- Closes a robot joint's rear end, cools its drive board and gives access to its plugs.
- Datum: rear face, z = 0, front positive. Limits: 80 diameter, seam at z 15.
- Housing: 76.9 spigot ending at z 13; four M2.5 threads on 72, from 45°, 4.8 deep.
- Drive board: 73 across, rear face at z 5.4. It has flats at x ±33 and y −33, ends at y 20.3, but for a tongue at x 6 to 16 that runs to y 28, and is notched 9 wide round the two cover screws at −y. Its inner sockets reach z 2.5; their leads loop round the three flats, out to radius 36.7. Six transistors lie along y −7.5, x ±12.3, faces at z 4.4; a 2 mm soft pad there wants 0.5 squeeze.
- Two power sockets, 10 wide, under the board at x −11 and 11, facing +y from y 22; bodies 9 and 6 long, reaching z 0.2, the second with a 6 mm nose. Solder legs at y 8.9 and 14 reach z 1.95. Leads turn rearward and get pulled.
- Signal sockets at x ±28.5, y ±11, mouths at z 1.35: 4.25 × 7 (+x), 4.25 × 8.25 (−x); latches face inward.
- Indoors, IP40; 1,000 a year.

Most of this cover is pockets, so after the rim and outside are turned it is milled from 6061-T6, which also carries the transistors' heat. It is tumbled and anodised.

The floor is 2 mm and the side wall 2.5 mm. A pedestal rises to z 2.9, which leaves the pad 1.5 mm. Beyond y 22 a bay 5.7 mm deep opens to the rear and the rim, so fingers can grip the power plugs. A post between them has a 3 mm eye for a cable tie, which keeps the pull off the solder.

Windows clear each socket by 0.5 mm, below the 1 mm probe of IP40. Dishes 1.2 mm deep let a fingertip reach the latches; they leave 0.8 mm of floor, the thinnest place. Pockets inside make room for the solder legs.

Four lobes seat on the spigot at z 13 and carry the sunk screws. The rim stops at z 14.9, so the lobes take the clamp.

CAD program (FreeCAD, mm):

```python
"""Rear cover. Origin: the rear face."""

import math
import FreeCAD as App
import Part
from FreeCAD import Vector

EDGE = 0.2
LEAD = 0.3
LEAD_LONG = 0.5
CLEAR = {2: 2.4, 2.5: 2.9, 3: 3.4}
BODY_D = 80
COVER_Z = 15
SPIGOT_D, SPIGOT_Z = 77, 13
CARRIER_Z = 17
DRIVE_POST_L = 10
DRIVE_T = 1.6
DRIVE_TOP_Z = CARRIER_Z - DRIVE_POST_L
DRIVE_Z = DRIVE_TOP_Z - DRIVE_T
FET_Y = -7.5
FET_T = 1
PAD_L, PAD_W, PAD_R, PAD_T, PAD_SQUEEZE = 30, 4, 1, 2, 0.5
BAY_Y, BAY_Z, BAY_WALL_T, ROOF_T = 22, DRIVE_Z + 0.3, 1.2, 1.5
TIE_POST_W, TIE_POST_T, TIE_HOLE = 7, 3.5, 3  # a cable tie through this eye takes the leads' pull
XT30_W = 10
XT30_NOSE_L = 6
POWER_SOCKET, CHAIN_SOCKET = (-11, 9, 3.1, 13.1), (11, 6, 3, 8)
GH_W = 4.25
BUS_SOCKET_L = 7
STOP_SOCKET_L = 8.25
SIGNAL_X, SIGNAL_Y = 28.5, 11
BUS_PLACES, STOP_PLACES = ([(x, -SIGNAL_Y), (x, SIGNAL_Y)] for x in (SIGNAL_X, -SIGNAL_X))
FLOOR_T, POCKET_D, POCKET_R, LOBE_D = 2, 75, 2.5, 7
LEDGE_Z, COVER_RIM_Z = SPIGOT_Z, COVER_Z - 0.1  # the screws clamp through the lobes; the spigot closes the seam behind the rim
COVER_PCD = 72
COVER_ANGLES = [45, 135, 225, 315]
COVER_BORE_D = 5
COVER_BORE_DEPTH = 7
ROOF_Z, ROOM_Y = BAY_Z + ROOF_T, BAY_Y - BAY_WALL_T
PEDESTAL_Z = DRIVE_Z - FET_T - PAD_T + PAD_SQUEEZE
WINDOW_PLAY, WINDOW_R = 0.5, 1.2  # each socket fills its window
DISH_X, DISH_L, DISH_W, DISH_DEPTH = 25, 14, 12, 1.2  # room for the fingertip that presses a JST GH plug's latch
PIN_RELIEF_L, PIN_RELIEF_W, PIN_RELIEF_Z = 10, 8, 1
COVER_OUTSIDE = [(BODY_D, 0, LEAD_LONG), (BODY_D, COVER_RIM_Z, EDGE)]
COVER_BORE = [
    (0, 0), (0, ROOF_Z), (COVER_PCD - LOBE_D - 1, ROOF_Z), (COVER_PCD - LOBE_D - 1, LEDGE_Z),
    (SPIGOT_D, LEDGE_Z), (SPIGOT_D, COVER_RIM_Z, LEAD)]


def polar(radius, angle):
    return Vector(radius * math.cos(math.radians(angle)), radius * math.sin(math.radians(angle)), 0)


def bolt_circle(pcd, angles):
    return [polar(pcd / 2, angle) for angle in angles]


def chamfered(outside, bore):
    """The closed half section's corners in the XZ plane, with its chamfers cut."""
    corners = [(Vector(c[0] / 2, 0, c[1]), c[2] if len(c) > 2 else 0) for c in [*outside, *bore[::-1]]]
    points = []
    for k, (corner, size) in enumerate(corners):
        neighbours = corners[k - 1][0], corners[(k + 1) % len(corners)][0]
        points += [corner + (other - corner).normalize() * size for other in neighbours] if size else [corner]
    return points


def turned(outside, bore):
    points = chamfered(outside, bore)
    section = Part.Face(Part.makePolygon(points + points[:1]))
    return section.revolve(Vector(0, 0, 0), Vector(0, 0, 1), 360)


def rounded_block(length, width, radius, x, y, z, height):
    """A block centred on x and y, with rounded upright edges."""
    block = Part.makeBox(length, width, height, Vector(x - length / 2, y - width / 2, z))
    return block.makeFillet(radius, [e for e in block.Edges if e.BoundBox.ZLength > height / 2])


def rounding(centre, neighbour):
    """Three points of a corner's arc, from the pocket's circle to the side that faces the neighbour."""
    outward = Vector(centre).normalize()
    sideways = (neighbour - centre).normalize()
    return [centre + d * POCKET_R for d in (outward, (outward + sideways).normalize(), sideways)]


def lobe(angle):
    """The pocket's outline around a screw's lobe."""
    reach, pitch = POCKET_D / 2 - POCKET_R, COVER_PCD / 2
    gap = LOBE_D / 2 + POCKET_R
    turn = math.degrees(math.acos((reach**2 + pitch**2 - gap**2) / (2 * reach * pitch)))
    centre = polar(pitch, angle)
    before = rounding(polar(reach, angle - turn), centre)
    after = rounding(polar(reach, angle + turn), centre)[::-1]
    return [Part.Arc(*before), Part.Arc(before[-1], polar(pitch - LOBE_D / 2, angle), after[0]), Part.Arc(*after)]


def pocket_face(bends):
    """The bends, counterclockwise, joined by arcs of the pocket's circle."""
    curves = []
    for k, bend in enumerate(bends):
        start, end = bend[-1].EndPoint, bends[(k + 1) % len(bends)][0].StartPoint
        middle = (start + end).normalize() * (POCKET_D / 2)
        curves += bend + [Part.Arc(start, middle, end)]
    return Part.Face(Part.Wire([c.toShape() for c in curves]))


def cover_pocket():
    """The room between the screws' lobes, down to the bay's roof."""
    face = pocket_face([lobe(angle) for angle in COVER_ANGLES])
    return face.translated(Vector(0, 0, ROOF_Z)).extrude(Vector(0, 0, LEDGE_Z - ROOF_Z))


def board_room():
    """The room for the drive board's parts, down to the floor; it ends at the bay's wall."""
    y = ROOM_Y - POCKET_R
    x = math.sqrt((POCKET_D / 2 - POCKET_R)**2 - y**2)
    right = rounding(Vector(x, y, 0), Vector(x, ROOM_Y, 0))
    left = rounding(Vector(-x, y, 0), Vector(-x, ROOM_Y, 0))[::-1]
    wall = [Part.Arc(*right), Part.LineSegment(right[-1], left[0]), Part.Arc(*left)]
    face = pocket_face([lobe(angle) for angle in COVER_ANGLES[2:]] + [wall])
    return face.translated(Vector(0, 0, FLOOR_T)).extrude(Vector(0, 0, ROOF_Z - FLOOR_T))


def pin_reliefs():
    return [rounded_block(PIN_RELIEF_L, PIN_RELIEF_W, POCKET_R, x, BAY_Y - legs + 1, PIN_RELIEF_Z, FLOOR_T)
            for x, _, _, legs in (POWER_SOCKET, CHAIN_SOCKET)]


def plug_bay():
    """It is open to the rear face and the rim; a post of the rim stays between the plugs."""
    bay = Part.makeBox(1.2 * BODY_D, BODY_D / 2, BAY_Z, Vector(-0.6 * BODY_D, BAY_Y, 0))
    post = Part.makeBox(TIE_POST_W, BODY_D / 2, BAY_Z, Vector(-TIE_POST_W / 2, BODY_D / 2 - TIE_POST_T, 0))
    return bay.cut(post)


def power_windows():
    """They take the XT30 sockets, through floor, wall and roof; over the chain socket's nose a tongue of the drive board closes the roof."""
    return [rounded_block(XT30_W + 2 * WINDOW_PLAY, body + nose + 2 * WINDOW_PLAY, WINDOW_R,
                          x, BAY_Y + (nose - body) / 2, 0, ROOF_Z)
            for (x, body, _, _), nose in ((POWER_SOCKET, 0), (CHAIN_SOCKET, XT30_NOSE_L))]


def signal_windows():
    """They take the JST GH sockets."""
    return [rounded_block(GH_W + 2 * WINDOW_PLAY, length + 2 * WINDOW_PLAY, WINDOW_R, x, y, 0, FLOOR_T)
            for places, length in ((BUS_PLACES, BUS_SOCKET_L), (STOP_PLACES, STOP_SOCKET_L))
            for x, y in places]


def finger_dishes():
    """They sink the rear face to the sockets' mouths, and reach inward, where the latches lie."""
    return [rounded_block(DISH_L, DISH_W, POCKET_R, x, y, 0, DISH_DEPTH)
            for x in (-DISH_X, DISH_X) for y in (-SIGNAL_Y, SIGNAL_Y)]


cover = turned(COVER_OUTSIDE, COVER_BORE)
cover = cover.cut(cover_pocket())
cover = cover.cut(board_room())
cover = cover.fuse(rounded_block(PAD_L, PAD_W, PAD_R, 0, FET_Y, 0, PEDESTAL_Z)).removeSplitter()
for tool in [*pin_reliefs(), plug_bay(), *power_windows(), *finger_dishes(), *signal_windows()]:
    cover = cover.cut(tool)
cover = cover.cut(Part.makeCylinder(
    TIE_HOLE / 2, TIE_POST_T + 2, Vector(0, BODY_D / 2 - TIE_POST_T - 1, BAY_Z / 2), Vector(0, 1, 0)))
for place in bolt_circle(COVER_PCD, COVER_ANGLES):
    cover = cover.cut(Part.makeCylinder(COVER_BORE_D / 2, COVER_BORE_DEPTH, place))
    cover = cover.cut(Part.makeCylinder(CLEAR[2.5] / 2, COVER_Z, place))

result = cover.removeSplitter()
Part.show(result)
```
